A toy's head turns by hand on this post, which stands in the torso and carries the wires. Heights are along the neck's axis from the top of the torso's collar.
- Torso: a split ledge from -7.6 to -5.0, with a 19.2 mm hole and a notch 4.2 mm wide reaching 13 mm out on the left. Below it is a round room of 28.6 mm. The post must neither turn nor lift.
- Head, below: a 19.2 mm bore from 1.6 to 4.3.
- Head, above: a 19.4 mm seat for an O-ring of 17 × 1.5 mm at 28.7, and a shelf from 32.1 to 34.1 with a 16.8 mm hole, covering the front half only.
- The head turns 57° each way, then stops.
- Plugs of 11.7 × 4.4 mm pass through.
- 90 N sideways on the head at 70.
- 100,000 a year.

The post has to resist bending and still be hollow. The largest plug measures 12.5 mm corner to corner, so the bore is 13.6 mm at the top and opens toward the foot for its core. With 19 mm outside, the push gives 90 × 73 = 6,570 N mm just above the flange, or 15 MPa. Moulded nylon carries that and slides well against the head.

Two 28 mm flanges take the ledge between them, and a 4 mm key in its notch stops rotation. Their rims take the whole tilting moment, which needs a push test. The flange faces draw together toward both sides, because the mould splits along the axis.

The O-ring's groove is 17 mm at its root, which squeezes the cord from 1.5 to 1.2 mm. The upper groove holds the head's shelf, so the head can't lift off. Since the shelf covers 180°, a lug of 180 - 2 × 57 = 66° at the back of that groove sets both stops.

The part in build123d (millimetres):

```python
"""Neck post."""

from functools import cache
from math import cos, radians, sin, tan
from build123d import *

DRAFT = 0.6  # degrees, on the flanges, the key and the bore
NECK_SWING = 57  # each way
LEDGE = (-7.8, -5)
NECK_JOURNAL = 19
NECK_TOP, NECK_BORE, NECK_FLANGE, NECK_FLANGE_THICK, NECK_KEY = 36, 13.6, 28, 2, 4  # every plug passes the bore
NECK_GROOVE, NECK_GROOVE_Y, NECK_SHELF = 16.6, 33.1, 2  # the head is kept on by its shelf, which lies in this groove
O_RING_BORE = 17
O_RING_Y = 28.7


def polar(radius, angle):
    return Vector(radius * cos(radians(angle)), radius * sin(radians(angle)))


def post(at, d, z0, z1, draft=DRAFT):
    """A round post along Z that is d across at z0 and widens toward z1."""
    at, length = Vector(at), abs(z1 - z0)
    plane = Plane((at.X, at.Y, z0), (1, 0, 0), (0, 0, z1 - z0))
    if not draft:
        return Solid.make_cylinder(d / 2, length, plane)
    return Solid.make_cone(d / 2, d / 2 + length * tan(radians(draft)), length, plane)


def rib(corners, z0, z1, draft=DRAFT):
    """A prism along Z with these corners at z0, which widens toward z1."""
    foot = Wire.make_polygon([Vector(p) for p in corners])
    head = foot.offset_2d(abs(z1 - z0) * tan(radians(draft)), Kind.INTERSECTION) if draft else foot
    return Solid.make_loft([Pos(Z=z0) * foot, Pos(Z=z1) * head], ruled=True)


def box_corners(x, y):
    return [(x[0], y[0]), (x[1], y[0]), (x[1], y[1]), (x[0], y[1])]


def upright(at, d, y0, y1, draft=DRAFT):
    """A round post along Y."""
    return Pos(at.X, 0, at.Z) * Rot(X=-90) * post((0, 0), d, y0, y1, draft)


NECK_FOOT = LEDGE[0] - NECK_FLANGE_THICK


def neck_flange(y0, y1):
    """Its faces draw together toward both sides."""
    reach = NECK_FLANGE / 2 + 1
    less = reach * tan(radians(DRAFT))
    with BuildPart() as flange:
        with BuildSketch():
            Polygon((0, y0), (reach, y0 + less), (reach, y1 - less), (0, y1), (-reach, y1 - less), (-reach, y0 + less), align=None)
        extrude(amount=reach, both=True)
        add(upright(Vector(), NECK_FLANGE, y0 - 1, y1 + 1, 0), mode=Mode.INTERSECT)
    return flange.part


@cache
def make_neck_post():
    """The torso's ledge lies between its flanges, the head turns on it in two bearings, and the wires pass through it."""
    radius = NECK_JOURNAL / 2
    with BuildPart() as neck:
        with BuildSketch():
            Polygon((0, NECK_FOOT), (radius, NECK_FOOT), (radius, NECK_TOP - 0.5), (radius - 0.5, NECK_TOP), (0, NECK_TOP), align=None)
            for root, middle, half in ((O_RING_BORE / 2, O_RING_Y, 1), (NECK_GROOVE / 2, NECK_GROOVE_Y, NECK_SHELF / 2 + 0.1)):
                Polygon((root, middle - half), (radius, middle - half - 0.1), (radius, middle + half + 0.1), (root, middle + half), align=None, mode=Mode.SUBTRACT)
        revolve(axis=Axis.Y)
        with BuildSketch(Plane.XZ.offset(-NECK_GROOVE_Y)):  # the lug in the upper groove stops the head at each end of its swing
            Polygon((0, 0), polar(NECK_JOURNAL, NECK_SWING - 180), polar(NECK_JOURNAL, -NECK_SWING), align=None)
            Circle(radius, mode=Mode.INTERSECT)
        extrude(amount=NECK_SHELF, both=True)
        add([neck_flange(NECK_FOOT, LEDGE[0]), neck_flange(LEDGE[1], LEDGE[1] + NECK_FLANGE_THICK)])
        add(Rot(Y=90) * rib(box_corners((-NECK_KEY / 2, NECK_KEY / 2), (LEDGE[0] - 1, LEDGE[1] + 1)), NECK_FLANGE / 2 - 1.3, radius - 1))
        add(upright(Vector(), NECK_BORE, NECK_TOP, NECK_FOOT), mode=Mode.SUBTRACT)
    return neck.part


result = make_neck_post()
```
